At the wheel end of a grinding spindle, a cover has to hold the bearing stack in its barrel and keep flood coolant away from it. Taking the barrel's end face as zero, the stack's outermost ring, 54.95 mm across, lies 9.5 mm inside a 55.004 mm bore and must be clamped inward. A 28 mm shaft nose turns in the cover at 22,000 rpm, and its spanner slot begins 8.5 mm outside the face; a 46 mm flange on the shaft spins between 7.5 mm inside and 2.5 mm outside. The barrel offers three M5 threads, 11 mm deep, on a 66 mm circle, and a 3 mm pin standing 3 mm proud at 33 mm radius, opposite the first thread. Thrown coolant must leave at the underside, 140° clockwise from that thread as seen from outside. The yearly need is 200.

A rubber lip on the nose would rub at 32 m/s, too fast for an ordinary seal, so the cover seals by narrow gaps and a drain. It is turned from C45 bar, with spigot and bore in one chucking so that the nose gap stays even.

The bore is 28.25 mm, 0.125 mm clear of the nose all round. Behind a 4 mm web, a 51 mm pocket gives the spinning flange 2.5 mm radially and 1.5 mm axially; it catches what is thrown off, and a 4 mm radial hole drains it.

The spigot is 9.52 mm long, ground 0.02 mm over the measured depth, so it bears on the ring before the flange meets the barrel. The flange is 8 mm thick and stops short of the spanner slot. Counterbores 5.2 mm deep sink the M5 heads and leave 2.8 mm beneath them. At 80 mm across, 2 mm of rim remains outside the counterbores. A 3.5 mm hole over the pin allows one position only.

CAD program (OpenSCAD, mm):

```openscad
// Front cap.

$fn = 192;

EDGE = 0.5;  // chamfer on edges that are handled
DRILL_POINT = 118;
BEARING_D = 55;
LABYRINTH_L = 5;
NUT_W = 17;
CAP_D = 80;
CAP_T = 8;
SCREWS = 3;
SCREW_CIRCLE = 66;
SCREW_HOLE_D = 5.5;
COUNTERBORE_D = 10;
HEAD_SEAT = 2.8;
CAP_WEB = 4;
ENTRY_GAP = 0.125;
AXIAL_GAP = 1.5;
GUTTER_D = 51;  // catches what both faces of the slinger throw off
DRAIN_D = 4;
DRAIN_ANGLE = 140;  // from the first screw round to the underside
DRAIN_AT = CAP_WEB + 1;  // from the cap's outer face
DRAIN_DEPTH = 17;  // from the cap's rim
DOWEL_AT = [-SCREW_CIRCLE / 2, 0];  // opposite the first screw
DOWEL_HOLE_D = 3.5;
DOWEL_HOLE_DEPTH = 4;
SPIGOT_D = BEARING_D - 0.04;
NIP = 0.02;  // the front spigot is ground this much longer than the measured depth, and clamps the outer rings
NOSE_D = 28;
PAIR_DEPTH = CAP_WEB + AXIAL_GAP + NUT_W;  // from a cap's outer face
FRONT_PAIR = PAIR_DEPTH - CAP_T;
FRONT_SPIGOT_L = FRONT_PAIR - LABYRINTH_L + NIP;
CAP_BORE = NOSE_D + 2 * ENTRY_GAP;
eps = 0.01;

// A blind plain hole with its drill point, to be cut downward from z = 0.
module drilled(d, depth) {
    point = d / 2 / tan(DRILL_POINT / 2);
    rotate_extrude()
        polygon([[0, eps], [0, -depth - point], [d / 2, -depth], [d / 2, eps]]);
}

// A screw hole, counterbored from the cap's outer face.
module screw_hole() {
    translate([0, 0, -CAP_T - eps]) {
        cylinder(d = SCREW_HOLE_D, h = CAP_T + 2 * eps);
        cylinder(d = COUNTERBORE_D, h = CAP_T - HEAD_SEAT + eps);
    }
}

// Flange, spigot and gutter, turned in one piece.
module body() {
    rotate_extrude()
        polygon([
            [CAP_BORE / 2 + EDGE, -CAP_T],
            [CAP_D / 2 - EDGE, -CAP_T],
            [CAP_D / 2, -CAP_T + EDGE],
            [CAP_D / 2, -EDGE],
            [CAP_D / 2 - EDGE, 0],
            [SPIGOT_D / 2, 0],
            [SPIGOT_D / 2, FRONT_SPIGOT_L - EDGE],
            [SPIGOT_D / 2 - EDGE, FRONT_SPIGOT_L],
            [GUTTER_D / 2, FRONT_SPIGOT_L],
            [GUTTER_D / 2, CAP_WEB - CAP_T],
            [CAP_BORE / 2, CAP_WEB - CAP_T],
            [CAP_BORE / 2, -CAP_T + EDGE]
        ]);
}

difference() {
    body();
    for (i = [0 : SCREWS - 1])
        rotate([0, 0, i * 360 / SCREWS])
            translate([SCREW_CIRCLE / 2, 0, 0])
                screw_hole();
    rotate([0, 0, DRAIN_ANGLE])
        translate([CAP_D / 2, 0, DRAIN_AT - CAP_T])
            rotate([0, 90, 0])
                drilled(DRAIN_D, DRAIN_DEPTH);
    translate(DOWEL_AT)
        drilled(DOWEL_HOLE_D, DOWEL_HOLE_DEPTH);
}
```
